This is the underbody of a tracked indoor toy truck, 200,000 a year; positions are mm out from the centre line, back from mid-length and up from the paper. Each side carries free wheels 6.2 wide, bored 3.0 and centred 16.7 out, at 9.8 forward, 2 and 13.8 back (5.9 up, 10.2 across) and 19.3 forward (9.3 up, 7.6), inside a 6.6 wide track, plus a 1.5 axle with pressed-on wheels (23 back, 8.5 up) and an upright 1 mm worm pin (5 out, 18.7 back). It locates a gear carrier with 1.55 sockets (8.4 out, 11.5 back), a board 10 up, two 4.4 sensor sleeves (5.5 out) beside a 3 mm LED reaching down to 2.0, all 19.8 forward, a switch lever 10 forward, and body screws at 27.8 forward (17 up) and 6 out, 29.3 back (11.6 up); a child presses 50 N on the cab, 19.8 forward. The carrier holds two 6 mm motors (6.54 out, 2.6 back, down to 5.9) and takes a screw from below (on the centre line, 16.3 back, its foot 5.4 up); its 1.2 thick lugs lie under the board and share the board's two screws (7 out, 4 forward). The body also has tenons of 1.3 x 1 (13.2 out, 23.6 forward and 6.5 back). A gear cover shuts the worm pins in from above, and an axle bracket does the same for the axles and closes the tracks' rear ends.

The wheels, gears and optics all take their places from this piece, so I make it one ABS tub, injection moulded, with a slide for each side. The tub itself is 23.8 mm wide, which leaves 1.5 mm to each track's inner edge.

The wheels run on moulded stubs of 2.8 mm. Once they are on, each stub's end is heat-staked into a 4 mm cap, so no pins are needed. The 50 N acts ahead of the front road wheels and tips the truck until the rings round the sensor holes land, 2.2 mm above the paper when level. If the push stays square to the cab, those wheels then take about 6.6 N each: 6.6 × 3.25/2.16 = 10 MPa in a stub. The rings also keep the LED off the ground.

The axle slots are 1.7 wide and open upward, so an axle drops in with its wheels already pressed on. Each side wall reaches out as a pan to 0.25 mm from the band, and closes all but the track's rear end behind the wheels.

The model, in CadQuery:

```python
"""Chassis."""

from math import acos, atan2, cos, hypot, pi, radians, sin, tan

import cadquery as cq

WALL, RIB, DRAFT, RELIEF = 1.2, 1.0, 0.7, 0.25
SIDES = (1, -1)  # left, right
PILOT_D = 1.36
CLEAR_D = 2.0
BOSS_D = 3.5
SNUG = 0.01
NOSE_SCREW, TAIL_SCREWS = (0, -27.8), [(s * 6, 29.3) for s in SIDES]
TENON_X, TENON_Y, TENON_W = 13.2, (-23.6, 6.5), 1.3
CUP_D = 3.8
TRACK_X = 16.7
TRACK_W = 6.6
BAND_T = 0.8
TRACK_GRIP = 0.05
TRACK_BOWS = (0.9, 0, 0.3, 1.3)  # how far the front, ground, rear and upper runs bow out
ROAD_R = 5.1
END_R = 3.8
WHEEL_W = 6.2
DISH = 1.1
ROAD_Z = ROAD_R + BAND_T
IDLER, SPROCKET, ROAD = (-19.3, 9.3), (23, 8.5), [(y, ROAD_Z) for y in (-9.8, 2, 13.8)]
STUB_D = 2.8
SHOULDER_D = 3.8
END_PLAY = 0.15
CAP_D, CAP_H, PIP_D = 4, 0.8, 1.5  # a stud on each stub is heat-staked into the hub cap that keeps its wheel on
STUB_END = TRACK_X + WHEEL_W / 2 - DISH + END_PLAY
PAN_GAP = 0.25  # between a band and the rim of the pan that closes it behind the wheels
AXLE_SLOT = 1.7
TUB_HALF, TUB_WALL, TUB_Y, FLOOR_Z, TUB_TOP, STEP_Y, STEP_Z = 11.9, 1.1, (-25.5, 27.4), 2.6, 17, 19.8, 11.6
FLOOR_TOP, NOSE_CUT = FLOOR_Z + TUB_WALL, 2.4
LEDGE_HALF, LEDGE_END, LUG_W, BEARING_X = 14.7, 9, 4.2, 1.9
BOARD_SCREWS, LUG_Z, BOARD_RIB_Y = [(s * 7, -4) for s in SIDES], 8.8, -22
HOOD_D, HOOD_H, SKID_Y = 6.5, 0.4, (-17, -13)  # rings round the sensors and ribs behind them, under the floor
MODULE = 0.3
PINION_Z = 10
IDLER_Z = 14
WHEEL_Z = 22
SHIFT = 0.25
WORM_MODULE, WORM_WHEEL_Z, WORM_PITCH_D, WORM_Z = 0.4, 12, 3.6, (6.6, 11)
ROW_X, IDLER_SWING, MOTOR_SWING = 5, 20, 24
PIN_D = 1
PIN_TOP = 20.4
PIN_LEAD = 0.3
HUB_D = 3
PIN_L = {"idler": 5, "gear": 10, "worm": 16}  # ISO 2338 dowel pins, each shut in between its seat's floor and the gear cover
STAGE = MODULE * (PINION_Z + WHEEL_Z) / 2
WORM_Y = SPROCKET[0] - WORM_PITCH_D / 2 - WORM_MODULE * (WORM_WHEEL_Z / 2 + SHIFT)
FIRST_Y = WORM_Y - 2 * STAGE
IDLER_GAP, MOTOR_GAP = MODULE * ((IDLER_Z + WHEEL_Z) / 2 - SHIFT), MODULE * ((IDLER_Z + PINION_Z) / 2 + SHIFT)
IDLER_XY = (ROW_X - IDLER_GAP * sin(radians(IDLER_SWING)), FIRST_Y - IDLER_GAP * cos(radians(IDLER_SWING)))
MOTOR_XY = (IDLER_XY[0] + MOTOR_GAP * cos(radians(MOTOR_SWING)), IDLER_XY[1] - MOTOR_GAP * sin(radians(MOTOR_SWING)))
MOTOR_D = 6
MOTOR_L = 9
MOTOR_FACE = 14.9
LOCATOR_D = 1.5
LOCATOR_H = 2.5
CARRIER_PEG = (8.4, FIRST_Y + STAGE / 2)
COVER_SCREWS = [(0, 0.6), (0, WORM_Y - STAGE / 2)]
CARRIER_SCREW, CARRIER_SEAT = COVER_SCREWS[1], 5.4  # from below, against the worms' thrust
BOARD_Z = LUG_Z + WALL
BOARD_HALF = 10.2
OPTICS_Y = -19.8
SENSOR_X = 5.5
LAMP_D = 3
SENSORS, EMITTER = [(s * SENSOR_X, OPTICS_Y) for s in SIDES], (0, OPTICS_Y)
SLEEVE_D = 4.4
SWITCH_Y = -10
LEVER = (2, 1.5, 4)
SWITCH_TRAVEL = 2


def plan(z, height, x0, x1, y0, y1, r=0, taper=0):
    """A level rectangle at z, extruded up or, with a negative height, down."""
    width, depth = abs(x1 - x0), abs(y1 - y0)
    up = 1 if height > 0 else -1
    wp = cq.Workplane(cq.Plane(((x0 + x1) / 2, (y0 + y1) / 2, z), (1, 0, 0), (0, 0, up)))
    wp = wp.rect(width - 2 * r, depth - 2 * r).offset2D(r) if r else wp.rect(width, depth)
    return wp.extrude(abs(height), taper=taper)


def discs(z, height, centres, d, taper=0):
    """Level circles at z, extruded up or, with a negative height, down."""
    up = 1 if height > 0 else -1
    wp = cq.Workplane(cq.Plane((0, 0, z), (1, 0, 0), (0, 0, up)))
    return wp.pushPoints([(x, up * y) for x, y in centres]).circle(d / 2).extrude(abs(height), taper=taper)


def side(x):
    """The plane at x, with y and z as its coordinates."""
    return cq.Workplane("YZ", origin=(x, 0, 0))


def both(x, y):
    return [(s * x, y) for s in SIDES]


def band(x, grow):
    """The track's inner face, grown outward."""
    wheels = [(*IDLER, END_R - TRACK_GRIP), (*ROAD[0], ROAD_R), (*ROAD[-1], ROAD_R), (*SPROCKET, END_R - TRACK_GRIP)]
    on = lambda w, a: (w[0] + (w[2] + grow) * cos(a), w[1] + (w[2] + grow) * sin(a))
    runs = []  # the angles at which each run leaves its wheel and meets the next
    for a, b, bow in zip(wheels, [*wheels[1:], wheels[0]], TRACK_BOWS):
        span = hypot(b[0] - a[0], b[1] - a[1])
        turn = 2 * atan2(2 * bow, span)
        normal = atan2(b[1] - a[1], b[0] - a[0]) - acos((a[2] - b[2]) * cos(turn) / span)
        runs.append((normal - turn, normal + turn))
    wp = side(x).moveTo(*on(wheels[0], runs[-1][1]))
    for k, (wheel, (leaves, meets), bow) in enumerate(zip(wheels, runs, TRACK_BOWS)):
        wrap, end = (leaves - runs[k - 1][1]) % (2 * pi), on(wheels[(k + 1) % len(wheels)], meets)
        wp = wp.threePointArc(on(wheel, leaves - wrap / 2), on(wheel, leaves))
        wp = wp.tangentArcPoint(end, relative=False) if bow else wp.lineTo(*end)
    return wp.close()


def tub_room(grow=0.0):
    half, (front, rear) = TUB_HALF - TUB_WALL + grow, TUB_Y
    return (
        plan(TUB_TOP + 1, FLOOR_TOP - grow - TUB_TOP - 1, -half - 0.05, half + 0.05, front + TUB_WALL - grow, rear - TUB_WALL + grow, taper=0.6)
        .faces("<Z")
        .edges()
        .filter(lambda e: abs(e.Center().x) < 1)
        .chamfer(NOSE_CUT - 0.5 + grow / 2)
    )


def locator(x, y, z, height):
    """An upright locating peg with a pointed end."""
    r = LOCATOR_D / 2 - height * tan(radians(0.5))
    return (
        cq.Workplane("XZ", origin=(x, y, z))
        .polyline([(0, 0), (LOCATOR_D / 2, 0), (r, height - 0.5), (r - PIN_LEAD, height), (0, height)])
        .close()
        .revolve(360, (0, 0, 0), (0, 1, 0))
    )


def hub_cap():
    """The end of a wheel stub, about z: the staked cap."""
    r = CAP_D / 2
    return (
        cq.Workplane("XZ")
        .polyline([(0, 0), (r, 0), (r, CAP_H / 2), (r - 0.5, CAP_H), (PIP_D / 2, CAP_H), (PIP_D / 2 - RELIEF, CAP_H + RELIEF), (0, CAP_H + RELIEF)])
        .close()
        .revolve(360, (0, 0, 0), (0, 1, 0))
    )


(front, rear), lean, axle_y, axle_z = TUB_Y, 0.2, *SPROCKET
p = (
    side(-TUB_HALF)
    .polyline([(front, TUB_TOP), (front + lean, FLOOR_Z + NOSE_CUT), (front + lean + NOSE_CUT, FLOOR_Z), (rear - lean - NOSE_CUT, FLOOR_Z), (rear - lean, FLOOR_Z + NOSE_CUT), (rear, STEP_Z), (STEP_Y, STEP_Z), (STEP_Y - lean, TUB_TOP)])
    .close()
    .extrude(2 * TUB_HALF)
    .edges("|X")
    .filter(lambda e: e.Center().z < STEP_Z - 1)
    .fillet(1.2)
)
p = p.union(plan(TUB_TOP, -WALL, -LEDGE_HALF, LEDGE_HALF, front, LEDGE_END, 0.6))

# each side wall fills its track's outline, as a pan whose rim reaches out to the band; the axle bracket closes its rear end
pans = (
    band(TUB_HALF - TUB_WALL, -PAN_GAP)
    .extrude(TRACK_X - TRACK_W / 2 - PAN_GAP - TUB_HALF + TUB_WALL)
    .cut(band(TUB_HALF, -PAN_GAP - RIB).extrude(TRACK_W))
    .intersect(cq.Workplane("XZ", origin=(0, STEP_Y - 0.3, 0)).rect(60, 60).extrude(60))
    .mirror("YZ", union=True)
)
p = p.union(pans).cut(tub_room())
for s in SIDES:
    for y in TENON_Y:
        p = p.cut(plan(TUB_TOP, -WALL, s * TENON_X - TENON_W / 2 - 0.1, s * TENON_X + TENON_W / 2 + 0.1, y - RIB / 2 - 0.1, y + RIB / 2 + 0.1))

# lugs for the body
for (x, y), wall, top in ((NOSE_SCREW, front + 0.5, TUB_TOP), *((at, rear - 0.5, STEP_Z) for at in TAIL_SCREWS)):
    p = p.union(plan(top, -WALL, x - LUG_W / 2, x + LUG_W / 2, wall, y + (LUG_W / 2 if y > 0 else -LUG_W / 2), 0.4))
    p = p.cut(discs(top, -WALL, [(x, y)], CLEAR_D))

# wheel stubs
stubs = side(TUB_HALF).pushPoints([IDLER, *ROAD]).circle(SHOULDER_D / 2).extrude(TRACK_X - WHEEL_W / 2 - END_PLAY - TUB_HALF)
stubs = stubs.union(side(TUB_HALF).pushPoints([IDLER, *ROAD]).circle((STUB_D + 0.06) / 2).extrude(STUB_END - TUB_HALF, taper=0.5))
cap = hub_cap().rotate((0, 0, 0), (0, 1, 0), 90)
for y, z in (IDLER, *ROAD):
    stubs = stubs.union(cap.translate((STUB_END, y, z)))
p = p.union(stubs.mirror("YZ", union=True))

# axle bearings: a slot in each side wall and in two ribs
for s in SIDES:
    rib = plan(FLOOR_TOP, STEP_Z - FLOOR_TOP, s * BEARING_X - 0.65, s * BEARING_X + 0.65, axle_y - 2.2, rear, taper=0.6)
    p = p.union(rib.intersect(tub_room(0.4)))
p = p.cut(
    side(-TUB_HALF)
    .moveTo(axle_y - AXLE_SLOT / 2, axle_z)
    .threePointArc((axle_y, axle_z - AXLE_SLOT / 2), (axle_y + AXLE_SLOT / 2, axle_z))
    .lineTo(axle_y + AXLE_SLOT / 2 + 0.05, STEP_Z)
    .lineTo(axle_y - AXLE_SLOT / 2 - 0.05, STEP_Z)
    .close()
    .extrude(2 * TUB_HALF)
)

# seats for the worms' pins, the carrier and the board
p = p.union(discs(FLOOR_TOP, WORM_Z[0] - END_PLAY - FLOOR_TOP, both(ROW_X, WORM_Y), HUB_D))
p = p.cut(discs(PIN_TOP - PIN_L["worm"], 4, both(ROW_X, WORM_Y), PIN_D - SNUG))
for at in both(*CARRIER_PEG):
    p = p.union(locator(*at, FLOOR_TOP, LOCATOR_H))
p = p.union(discs(FLOOR_TOP, LUG_Z - FLOOR_TOP, BOARD_SCREWS, BOSS_D + 0.2, taper=DRAFT))
p = p.cut(discs(LUG_Z, FLOOR_TOP - LUG_Z, BOARD_SCREWS, PILOT_D, taper=0.6))
for s in SIDES:
    p = p.union(plan(FLOOR_TOP, BOARD_Z - FLOOR_TOP, s * (BOARD_HALF - 1.8), s * (TUB_HALF - 0.5), BOARD_RIB_Y - 0.55, BOARD_RIB_Y + 0.55, taper=0.6))
p = p.union(discs(FLOOR_TOP, CARRIER_SEAT - FLOOR_TOP, [CARRIER_SCREW], CUP_D + 2 * RIB))
p = p.cut(discs(FLOOR_Z, CARRIER_SEAT - WALL - FLOOR_Z, [CARRIER_SCREW], CUP_D))
p = p.cut(discs(CARRIER_SEAT, -WALL, [CARRIER_SCREW], CLEAR_D))
for x, y in both(*MOTOR_XY):  # stops that keep the motors up in their seats
    p = p.union(plan(FLOOR_TOP, MOTOR_FACE - MOTOR_L - 0.1 - FLOOR_TOP, x - 1.2, x + 1.2, y + MOTOR_D / 2 - 1.3, y + MOTOR_D / 2 - 0.3))

# the optics and the switch lever look through the floor
p = p.union(discs(FLOOR_Z + HOOD_H, -2 * HOOD_H, SENSORS, HOOD_D, taper=5))
for x, _ in SENSORS:
    p = p.union(plan(FLOOR_Z, -HOOD_H - 0.1, x - 0.6, x + 0.6, *SKID_Y, 0.55, taper=15))
p = p.cut(discs(FLOOR_Z - 1, TUB_WALL + 1, SENSORS, SLEEVE_D + 0.3))
p = p.cut(discs(FLOOR_Z, TUB_WALL, [EMITTER], LAMP_D + 1))
run = (LEVER[0] + SWITCH_TRAVEL + 1) / 2
p = p.cut(plan(FLOOR_Z, TUB_WALL, -(LEVER[1] + 1) / 2, (LEVER[1] + 1) / 2, SWITCH_Y - run, SWITCH_Y + run, 0.4))

result = p
```
